- Closes the rear end of a patrol robot's welded steel chassis. 150 a year, used outdoors.
- Datum: middle of the lower edge, on the outer face; x across, y up.
- Side plates: inner faces at x ±97.5, joined from y 0 to 85.
- Charging bar, acetal, 240 x 28 and 20 thick, on the outer face at y 31: M4 screws at x ±81. Its terminals, 9 mm across, stand out behind it at x ±22 and ±62.
- Plastic cover, 3 mm, on the outer face: M4 screws at x ±80, y 63.
- Service hatch in that cover, 130 x 84, centred at y 99: hinge with M3 screws at x ±20, y 51.25. Its latch cam turns up behind the plate, to 39 above the hatch's middle.
- A switch panel, 138 x 84 outside, is joined behind the hatch and used through it.
- All screws are driven from outside.
- Load: 390 N on the charging bar, when both motors push back at their peak.

The plate joins steel to steel and carries small screws, so it is 2.5 mm S235, laser-cut with two 28 mm flanges bent forward for the welds to the side plates.

The charging bar reaches past both flanges and helps to carry its 390 N out to them. That allows a 140 x 22 window for the terminals; the bar still rests on 3 mm above and below it.

Above y 85 the plate narrows to 140 and rises to y 147, just enough to frame the hatch. The 118 x 72 window leaves a rim 6 mm inside the hatch's edge all round. Its top is 36 above the hatch's middle, so the cam catches 3 mm of rim.

The 21 mm strip between the windows takes the hinge. M3 cut straight into 2.5 mm gives five threads, enough for a light door. The M4 screws get clinch nuts, which need no hand behind.

The part in build123d (millimetres):

```python
"""Rear plate. It rises behind the hatch, whose cam catches the rim of its window."""

import math
from typing import NamedTuple
from build123d import *

SIDES = (1, -1)  # left, right
UP = (0, 0, 1)
BACK = (-1, 0, 0)
RIGHT = (0, -1, 0)
TAIL_X = -617
SEAM = 0.5
END_SCREW_Y, END_SCREW_Z = 80, 168
HATCH, HATCH_Z = (130, 84), 204  # width and height, and its middle above the ground
HINGE_PIN_D = 5
HINGE_SCREW_Y, HINGE_SCREW_Z = 20, (-6, 10.5)  # from the pin
SHEET = 2.5  # steel, bent at a radius of one thickness
FLOOR_Z = 105
CHASSIS_HALF = 100
CHASSIS_IN = CHASSIS_HALF - SHEET
END_H, END_FLANGE = 85, 28
DOCK_Z = 136
DOCK_SCREW_Y = 81
DOCK_WINDOW = (140, 22)
HATCH_RIM = 6


def outline(*corners, on=Plane.XY):
    """A sketch through corners (u, v). A third number rounds that corner or, if negative, chamfers it."""
    points, runs = [Vector(c[0], c[1]) for c in corners], []
    for k, corner in enumerate(corners):
        here, size = points[k], corner[2] if len(corner) > 2 else 0
        a, b = (points[k - 1] - here).normalized(), (points[(k + 1) % len(points)] - here).normalized()
        half = math.acos(a.dot(b)) / 2
        back = size / math.tan(half) if size > 0 else -size
        middle = [here + (a + b).normalized() * (size / math.sin(half) - size)] if size > 0 else []
        runs.append([here + a * back, *middle, here + b * back] if size else [here])
    edges = []
    for run, after in zip(runs, runs[1:] + runs[:1]):
        if len(run) > 1:
            edges.append(Edge.make_three_point_arc(*run) if len(run) == 3 else Edge.make_line(*run))
        if (after[0] - run[-1]).length > 1e-6:
            edges.append(Edge.make_line(run[-1], after[0]))
    face = Face(Wire(edges))
    return on * (face if face.normal_at().Z > 0 else -face)


def oblong(us, vs, radius=0, on=Plane.XY):
    """A rectangle between two pairs of limits; a single number is a size about the middle."""
    (u0, u1), (v0, v1) = (s if isinstance(s, tuple) else (-s / 2, s / 2) for s in (us, vs))
    return outline((u0, v0, radius), (u1, v0, radius), (u1, v1, radius), (u0, v1, radius), on=on)


def section(*corners):
    """Half the section of a round piece, as (diameter, z)."""
    return outline(*[(c[0] / 2, *c[1:]) for c in corners], on=Plane.XZ)


def strip(points, thickness, radius, on):
    """The section of a sheet that is bent square at each of the points on its middle line."""
    ways = [(Vector(b) - Vector(a)).normalized() for a, b in zip(points, points[1:])]
    sides = []
    for side in SIDES:
        row = []
        for k, point in enumerate(points):
            near = ways[max(k - 1, 0):k + 1]
            at = Vector(point) + sum((Vector(-w.Y, w.X) for w in near), Vector()) * (side * thickness / 2)
            row.append((at.X, at.Y, 0 if len(near) == 1 else radius + thickness * (side * near[0].cross(near[1]).Z < 0)))
        sides += row[::side]
    return outline(*sides, on=on)


def flange(start, end, height, thickness):
    """Bends a flange up along the edge of a sheet that lies on z = 0, left of the way from start to end."""
    run = Vector(end) - Vector(start)
    across = Plane(start, x_dir=(run.Y, -run.X, 0), z_dir=-run)
    extrude(strip([(-1, thickness / 2), (1.5 * thickness, thickness / 2), (1.5 * thickness, height)], thickness, thickness, across), -run.length)


def facing(at, way, x_dir=None):
    """The place at a point whose z points that way."""
    return Plane(at, x_dir=x_dir, z_dir=way).location


def minus(way):
    return tuple(-Vector(way))


PITCH = {2: 0.4, 3: 0.5, 4: 0.7, 5: 0.8, 6: 1, 8: 1.25, 12: 1.75}
CLINCH = {4: (5.4, 7.9, 2), 6: (8.7, 11, 4)}  # self-clinching nuts: hole, body and its height


class Bore(NamedTuple):
    """A drilled hole; depth is that of its full diameter."""
    at: tuple
    along: tuple
    d: float
    depth: float
    thread: float = 0
    sink: float = 0
    reamed: bool = False


def tapped(at, along, size, length, through=False):
    return Bore(at, along, size, length + (2 if through else 2.5) * PITCH[size], length + 2 * PITCH[size] * through)


def clinched(at, along, size, thickness):
    return Bore(at, along, CLINCH[size][0], thickness + 1)


def holes(bores):
    """Drills, taps and countersinks the piece that is being built."""
    for d, depth, thread, sink in sorted({(b.d, b.depth, b.thread, b.sink) for b in bores}):
        core = d - PITCH[d] if thread else d
        mouth = [(sink + 1, 0.5), (d, (d - sink) / 2)] if sink else [(d, 0.5)]
        step = [(d, -thread), (core, -thread)] if 0 < thread < depth - 0.01 else []
        shape = section((0, 0.5), *mouth, *step, (core if step else d, -depth), (0, -depth - 0.3 * core))
        with Locations(*[facing(b.at, minus(b.along)) for b in bores if (b.d, b.depth, b.thread, b.sink) == (d, depth, thread, sink)]):
            add(Solid.revolve(shape, 360, Axis.Z), mode=Mode.SUBTRACT)


HATCH_SEAT = facing((TAIL_X, 0, HATCH_Z), BACK, RIGHT)
HINGE_AXIS = HATCH_SEAT * Pos(0, (SEAM - HATCH[1]) / 2, HINGE_PIN_D / 2)
HINGE_SCREWS = [[HINGE_AXIS * Pos(s * HINGE_SCREW_Y, up, -HINGE_PIN_D / 2) for s in SIDES] for up in HINGE_SCREW_Z]  # through the cover into this plate, and on the hatch
BEND = 2 * SHEET  # from a flange's outer face to where its bend starts
END_PLATE_HOLES = [clinched((s * END_SCREW_Y, END_SCREW_Z - FLOOR_Z, 0), UP, 4, SHEET) for s in SIDES]
REAR_PLATE_HOLES = END_PLATE_HOLES + [clinched((s * DOCK_SCREW_Y, DOCK_Z - FLOOR_Z, 0), UP, 4, SHEET) for s in SIDES] + [
    tapped((p.position.Y, p.position.Z - FLOOR_Z, 0), UP, 3, SHEET, True) for p in HINGE_SCREWS[0]]


def end_plate():
    """The web and two flanges of the plate that closes an end of the chassis; it lies outer face down."""
    half = CHASSIS_IN - BEND
    extrude(oblong(2 * half, (0, END_H)), SHEET)
    flange((half, 0), (half, END_H), END_FLANGE, SHEET)
    flange((-half, END_H), (-half, 0), END_FLANGE, SHEET)


middle, window = HATCH_Z - FLOOR_Z, [size - 2 * HATCH_RIM for size in HATCH]
wide, top = HATCH[0] / 2 + HATCH_RIM - 1, middle + HATCH[1] / 2 + HATCH_RIM
with BuildPart() as plate:
    end_plate()
    extrude(outline((wide + 4, END_H - 4), (wide + 4, END_H), (wide, END_H, 4), (wide, top, 6), (-wide, top, 6), (-wide, END_H, 4), (-wide - 4, END_H),
                    (-wide - 4, END_H - 4)), SHEET)
    extrude([Pos(0, middle) * oblong(*window, 5), Pos(0, DOCK_Z - FLOOR_Z) * oblong(*DOCK_WINDOW, 5)], SHEET, mode=Mode.SUBTRACT)
    holes(REAR_PLATE_HOLES)

result = plate.part
```
